At the end of a robot's forearm, a printed housing holds a greased gear pair, and this part closes it beneath the ring holder of the roll bearing. From the roll axis, the housing's end face reaches from -18 to 35 mm toward the pinion and 23 mm to either side, with corners of 7 mm radius; the large gear's 20 mm hub passes through; and four M3 screws at ±8 and ±18.5 mm clamp holder and part to the housing. Only 2 mm lie between the gears' teeth and the holder's face, the joint carries a bending moment of about 4 Nm, and two are needed a year.

The part lies in the clamped joint of a bearing that carries the whole hand. If it crept, the screws would go slack and the hand would wobble, so I use aluminium rather than a printed lid.

Of the 2 mm above the teeth, 1.5 mm goes to the sheet and 0.5 mm stays as clearance. The outline follows the housing's end, 53 by 46 mm, so that the pinion beyond the ring holder is covered too and no edge stands out to catch a lead.

A 20.6 mm hole leaves 0.3 mm round the hub: close enough to hold grease, and free of rubbing. The four screw holes are 3.4 mm, since the lid locates nothing. It is a flat piece with round holes, so laser cutting gives it its whole shape in one step. Tumbling then takes off the burrs, which would keep the ring holder from lying flat and could chafe a lead.

The part in build123d (millimetres):

```python
"""Roll lid. Closes the roll housing over its gears, under the ring holder."""

from build123d import *

RING_SCREWS = (16, 37)
WRIST_BUSH = (20, 21, 3)
ROLL_LID_T = 1.5
ROLL_END, ROLL_OFFSET = (46, 53, 7), -8.5
CLEARANCE = {2: 2.4, 2.5: 2.9, 3: 3.4, 4: 4.5, 5: 5.5, 6: 6.6, 8: 9}
CUT = Mode.SUBTRACT


def grid(dx, dy, centre=(0, 0)):
    return [(centre[0] + i * dx / 2, centre[1] + j * dy / 2) for i in (-1, 1) for j in (-1, 1)]


def pierce(d, points):
    """Cuts round holes in the sketch that is being built."""
    with Locations(*points):
        Circle(d / 2, mode=CUT)


with BuildPart() as lid:
    with BuildSketch():
        with Locations((-ROLL_OFFSET, 0)):
            RectangleRounded(*ROLL_END, rotation=90)
        pierce(WRIST_BUSH[0] + 0.6, [(0, 0)])
        pierce(CLEARANCE[3], grid(*RING_SCREWS))
    extrude(amount=ROLL_LID_T)

result = lid.part
```
